Two drive axes of a robot's left shoulder meet at 58 degrees in the centre of the patient's joint, and this link connects them. The first drive turns it through 200 degrees: its output face is 139 mm from the centre, with a 40 mm spigot, six M4 screws on a 25 mm circle, a dowel and a stop pin. A 47 mm boss on the link must reach 4 mm behind that face, where it clamps the inner ring of the drive's bearing. The link houses the second drive, whose output face is 114 mm from the centre, and which needs a 65 × 10 mm bearing seat, a 75 mm bore, a rim 36 mm from that face and six M3 threads on an 81 mm circle. It also needs a dowel in the rim, a notch for its encoder's lead, and a slot round the output for the next link's stop pin, which travels 138 degrees and 2 more at each end. One M3 screw holds a cable clip on the link. Leaning patients load it with 115 N m; ten a year.

Two precise seats at an odd angle, ten times a year, call for milling from a 6061 block. A casting would need the same machining after its pattern was paid for.

At the first drive the link is a disc 72 mm across and 14 mm thick, with the M4 heads sunk from behind. A strap 38 mm wide and equally thick leads up from it and runs into the tail of the second drive's cup. The strap is the weak section: 115 N m over 38 × 14² / 6 = 1,241 mm³ is 93 MPa, about a third of yield.

The cup flares from 75 mm across at the output face to 88 mm at the rim, because only the rim holds screws. Flats between three pairs of screws take off more metal and leave about 2 mm of wall at the thinnest. The tail's side has one M3 thread.

CAD program (build123d, mm):

```python
"""Left rear link. J3 is the first drive, J4 the second.

z = 0 is J4's output face, with z toward its motor; the centre of the patient's joint lies at z = -114.
"""

import math
from functools import cache
from typing import NamedTuple
from build123d import *

REAR_BEND = 58
REAR_R = 139
UPPER_R = 114
TRAVEL = {"elevation": (-10, 30), "protraction": (-25, 25), "rear": (-90, 110), "upper": (0, 138), "side": (-135, 77), "elbow": (-150, 0), "roll": (-93, 79)}
OVERRUN = 2  # from the controller's limit to the stop pin
GAP = 1  # between a housing and the link that it drives


class Drive(NamedTuple):
    """Sizes of one drive. z runs from the housing's output face toward the motor; +x is the side on which the leads leave."""

    name: str
    bearing: tuple  # crossed roller bearing: bore, outside, width, rollers' circle, roller
    lip: float  # under the bearing
    lip_bore: float
    boss: float  # of the driven link, and the hub's shoulder
    hub_screw: tuple  # thread, length, circle, head's seat below the face
    pilot: float  # centres the spring
    dowel: tuple  # of the driven link: diameter, length
    twist: tuple  # the two dowels that hold the spring and stop its twist: length, and their pockets in the gear flange
    stop: tuple  # pin's diameter, length, radius
    ring: tuple  # clamp ring: bore, thickness, gap for the encoder's reader
    spring: tuple  # outside, thickness, hub, bore of the rim, screw circle, slot, wrap of a slot, share of the waves
    flange: tuple  # gear flange: rim, room for its screws' heads, their length
    ball: tuple  # the gear flange's sealed bearing: bore, outside, width
    gear: tuple  # strain wave gear: size, ratio, outside, spline's width, screw circle, pitch circle, length, screws, their length
    flex: tuple  # flexspline's boss: outside, bore, thickness, screw circle, screws, thread, their length
    screw: float  # thread of the spring's rim, the spline and the housing
    head: str  # of those screws
    cup: tuple  # the link's cup: bore, outside, screw circle, height, length of its dowel
    brim: tuple  # motor plate: its seat over the spline's, brim, top
    motor: tuple  # diameter, length, pilot, shaft, screw circle, thread, length of the screws

    @property
    def z_ring(self): return self.lip + self.bearing[2]
    @property
    def z_skirt(self): return self.z_ring + self.ring[1]
    @property
    def z_spring(self): return self.z_skirt + 0.5 + RIM_RING
    @property
    def z_flange(self): return self.z_spring + self.spring[1]
    @property
    def z_ball(self): return self.z_flange + self.flange[0] + self.flange[1]
    @property
    def z_lip(self): return self.z_ball + self.ball[2]
    @property
    def z_flex(self): return self.z_lip + BALL_LIP
    @property
    def z_top(self): return self.z_flex + self.gear[6]
    @property
    def z_spline(self): return self.z_top - self.gear[3]
    @property
    def z_brim(self): return self.z_spline + self.brim[0]
    @property
    def z_hat(self): return self.z_top + self.flange[1] + 0.2
    @property
    def z_motor(self): return self.z_hat + self.brim[2]
    @property
    def z_hub(self): return self.lip - RECESS
    @property
    def z_dowel(self): return self.z_flange + TWIST_REACH - self.twist[0]
    @property
    def rim_dowel_hole(self): return max(tight([self.screw]), 2)  # no reamer is smaller
    @property
    def lead_r(self): return self.cup[0] / 2 + 1.5
    @property
    def spline_angles(self): return spaced(self.gear[7], 180 / self.gear[7])
    @property
    def flex_angles(self): return spaced(self.flex[4], 180 / self.flex[4])


SHOULDER = Drive("Shoulder", (40, 65, 10, 52, 3.8), 4, 53, 47, (4, 35, 25, 10), 12, (4, 10), (16, 4.7), (5, 14, 27.5), (57, 3, 12), (70, 8, 33, 59, 64.5, 2.3, 230, 1), (2.5, 2, 10), (35, 44, 5),
                 (20, 100, 70, 6, 62, 50.8, 14, 12, 12), (32, 16, 3, 24, 8, 4, 8), 3, "Button", (75, 87, 81, 36, 10), (2.5, 3, 4), (60, 28, 22, 8, 34, 3, 8))
RECESS = 1.5
LEAD_IN = 0.5
RIM_RING = 1
BALL_LIP = 0.8
TWIST_REACH = 2
PILOT_PLAY = 0.02
DOWEL_GRIP = {2: 0.01, 3: 0.02, 4: 0.02, 5: 0.02}
NIP = 0.15
HUB_ANGLES = (45, 90, 135, 225, 270, 315)  # two groups of three; the link's dowel stands at 0, the spring's two at 0 and 180
SIX = (30, 90, 150, 210, 270, 330)
CUP_THREAD = 11.5
CUP_DOWEL = 60
LEAD_NOTCH = 5
CLEAR = {2: 2.4, 2.5: 2.9, 3: 3.4, 4: 4.5, 5: 5.5, 6: 6.6, 8: 9}  # ISO 273 medium
COUNTERBORE = {2: 4.4, 3: 6.5, 4: 8, 5: 10, 6: 11}
DISC_R = 36
REAR_DISC_T, NECK, TAIL_FROM, TAIL_END, TAIL_SKEW = 14, (-4, 34), 58, 100, 12
FLARE = [(0, 37.5, 0), (7, 38, 0), (15, 40.5, 0.5), (24, 43.5, 1), (36, 44, 1)]  # J4's cup: height, radius, shift to the front
FLUTE_ANGLES, FLUTE_R, FLUTE_Z, FLUTE_LEAN = (-60, 0, 60), 39.5, 13, 9  # flats between its screw ribs
REAR_CLOCK = 22.5  # turn of the screw pattern in the J3 disc
UP = (Align.CENTER, Align.CENTER, Align.MIN)
CUT = Mode.SUBTRACT


def polar(r, angle):
    return r * math.cos(math.radians(angle)), r * math.sin(math.radians(angle))


def round_of(d, angles):
    return Locations(*(polar(d / 2, a) for a in angles))


def tight(dowel):
    return round(dowel[0] - DOWEL_GRIP[dowel[0]], 2)


def spaced(count, first=0):
    return [first + 360 * k / count for k in range(count)]


def rod(d, z0, z1, mode=Mode.ADD):
    """A cylinder from z0 to z1 at each current location."""
    with Locations((0, 0, min(z0, z1))):
        Cylinder(d / 2, abs(z1 - z0), align=UP, mode=mode)


def bore(d, z0, z1):
    rod(d, z0, z1, CUT)


def sink(d, z, way, size=LEAD_IN):
    """A 45 degree chamfer on the mouth at z of a hole that opens toward way."""
    with Locations(Location((0, 0, z), (0 if way < 0 else 180, 0, 0))):
        Cone(d / 2 + size, d / 2, size, align=UP, mode=CUT)


def block(x0, x1, y0, y1, z0, z1, mode=Mode.ADD):
    with Locations(((x0 + x1) / 2, (y0 + y1) / 2, (z0 + z1) / 2)):
        Box(abs(x1 - x0), abs(y1 - y0), abs(z1 - z0), mode=mode)


def outline(points, plane=Plane.XY):
    """A sketch through points (u, v), or (u, v, radius) at a rounded corner."""
    area = sum(p[0] * q[1] - q[0] * p[1] for p, q in zip(points, [*points[1:], points[0]]))
    with BuildSketch() as sketch:
        Polygon(*(p[:2] for p in (points if area > 0 else points[::-1])), align=None)
        for p in points:
            if len(p) > 2 and p[2]:
                fillet(sketch.vertices().sort_by_distance((p[0], p[1], 0))[0], p[2])
    return plane * sketch.sketch


def both(half):
    """An outline that is symmetric about its first axis, from its upper half."""
    return [*half, *((p[0], -p[1], *p[2:]) for p in half[::-1])]


def keyhole(r, points, blend, z=0):
    """A sketch of a disc and a polygon that leaves it, blended where they meet."""
    with BuildSketch(Plane.XY.offset(z)) as sketch:
        Circle(r)
        add(outline(points))
        fillet([v for v in sketch.vertices() if abs(math.hypot(v.X, v.Y) - r) < 1e-4 and abs(v.Y) > 1e-4], blend)
    return sketch.sketch


def turned(points):
    """Revolves a section of (diameter, z) into the current part."""
    revolve(outline([(d / 2, z) for d, z in points], Plane.XZ), Axis.Z)


def mirrored(part):
    with BuildPart() as twin:
        add(part)
        mirror(about=Plane.XZ, mode=Mode.REPLACE)
    return twin.part


def span(joint):
    return TRAVEL[joint][1] - TRAVEL[joint][0]


def middle(joint):
    return sum(TRAVEL[joint]) / 2


@cache
def cup_room(drive, joint, stop_at, tails=(0,)):
    """What a link gives up to house a drive: lip, bearing seat, bore, screw and dowel holes, the lead's notch and the stop pin's slot."""
    cup, _, circle, rim, dowel = drive.cup
    od, floor, half = drive.bearing[1], drive.z_ring - NIP, span(joint) / 2 + OVERRUN
    with BuildPart() as room:
        turned([(0, -1), (drive.lip_bore, -1), (drive.lip_bore, drive.lip), (od, drive.lip), (od, floor - LEAD_IN), (od + 2 * LEAD_IN, floor), (cup, floor), (cup, rim - LEAD_IN), (cup + 2 * LEAD_IN, rim), (0, rim)])
        with round_of(circle, [tails[0] + a for a in SIX]):
            rod(drive.screw, rim - CUP_THREAD, rim)
        with round_of(circle, [tails[0] + a for a in (CUP_DOWEL, -CUP_DOWEL, 180 + CUP_DOWEL, 180 - CUP_DOWEL)[:2 * len(tails)]]):
            rod(tight([drive.screw]), rim - dowel / 2 - 1, rim)
        with round_of(2 * drive.lead_r, tails):
            rod(LEAD_NOTCH, drive.z_ring + 1, rim)
        with BuildSketch():
            with BuildLine(mode=Mode.PRIVATE) as arc:
                CenterArc((0, 0), drive.stop[2], stop_at - half, 2 * half)
            SlotArc(arc.edges()[0], drive.stop[0] + 0.6)
        extrude(amount=drive.lip)
    return room.part


def stop_pin_foot(drive):
    return drive.lip - 0.5 - drive.stop[1]


def output_boss(drive, back, pins, clock=0):
    """Gives the current part a driven link's boss, pilot, six counterbored holes from its back, dowel hole and stop pin holes."""
    thread, _, circle, seat = drive.hub_screw
    rod(drive.boss, -GAP, drive.lip)
    bore(drive.bearing[0] + PILOT_PLAY, drive.z_hub, drive.lip)
    sink(drive.bearing[0] + PILOT_PLAY, drive.lip, 1, 0.3)
    with round_of(circle, [clock + a for a in HUB_ANGLES]):
        bore(CLEAR[thread], back, drive.z_hub)
        if back < -seat:
            bore(COUNTERBORE[thread], back, -seat)
    with round_of(circle, [clock]):
        bore(tight(drive.dowel), drive.z_hub - drive.dowel[1] / 2 - 1, drive.z_hub)
    with round_of(2 * drive.stop[2], pins):
        bore(tight(drive.stop), stop_pin_foot(drive) - 1, -GAP)


REAR_PIN = 180 - middle("rear")
UPPER_PIN = 180 - middle("upper") + 90
RIM = SHOULDER.cup[3]
REAR_IN_LINK = Pos(0, 0, -UPPER_R) * Rot(0, -REAR_BEND, 0) * Pos(0, 0, REAR_R)  # J3, seen from J4
SKEW = Rot(0, 0, -TAIL_SKEW)
TAIL_CLIP = Plane(origin=(-70, NECK[1], 6), x_dir=(-1, 0, 0), z_dir=(0, 1, 0)).location


def teardrop(z, r, shift, grow):
    """A section of J4's cup, which runs out into the neck."""
    r, sides = r + grow, ((NECK[1] + grow, 1), (NECK[0] - grow, -1))
    ways = [180 - math.degrees(math.atan2(y, TAIL_FROM + shift) + way * math.acos(r / math.hypot(TAIL_FROM + shift, y))) for y, way in sides]
    outer, inner = (Vector(shift, 0) + polar(r, a) for a in ways)
    with BuildSketch(Plane.XY.offset(z)) as sketch:
        with BuildLine():
            ThreePointArc(inner, (r + shift, 0), outer)
            Polyline(outer, (-TAIL_FROM, sides[0][0]), (-TAIL_END, sides[0][0]), (-TAIL_END, sides[1][0]), (-TAIL_FROM, sides[1][0]), inner)
        make_face()
        for (y, _), blend in zip(sides, (40, 14)):
            fillet(sketch.vertices().sort_by_distance((-TAIL_FROM, y, 0))[0], blend)
    return sketch.sketch


@cache
def flare(grow=0.0):
    """The flaring cup of J4 with its tail."""
    with BuildPart() as cup:
        loft([teardrop(*row, grow) for row in FLARE], ruled=True)
    return cup.part


@cache
def make_rear_link(side=1):
    """From the output of J3 up to J4, which it houses."""
    if side < 0:
        return mirrored(make_rear_link())
    rear = Plane(REAR_IN_LINK)
    with BuildPart() as link:
        add(flare())
        split(bisect_by=rear.offset(-GAP), keep=Keep.BOTTOM)
        for angle in FLUTE_ANGLES:
            with Locations(SKEW * Rot(0, 0, angle) * Pos(FLUTE_R, 0, FLUTE_Z) * Rot(0, FLUTE_LEAN, 0)):
                block(0, 10, -30, 30, -8, 30, CUT)
        extrude(keyhole(DISC_R, [(0, NECK[1]), (70, NECK[1]), (70, NECK[0]), (0, NECK[0])], 10, -GAP).moved(REAR_IN_LINK), -REAR_DISC_T)
        with Locations(REAR_IN_LINK):
            output_boss(SHOULDER, -GAP - REAR_DISC_T, [REAR_PIN], REAR_CLOCK)
        add(cup_room(SHOULDER, "upper", UPPER_PIN + middle("upper"), (180 - TAIL_SKEW,)), mode=CUT)
        extrude(outline(both([(-47, 12, 6), (-62, 12, 6)]), Plane.XY.offset(RIM)).moved(SKEW), -24, mode=CUT)
        with Locations(TAIL_CLIP):
            bore(3, -9, 0)
    return link.part


result = make_rear_link()
```
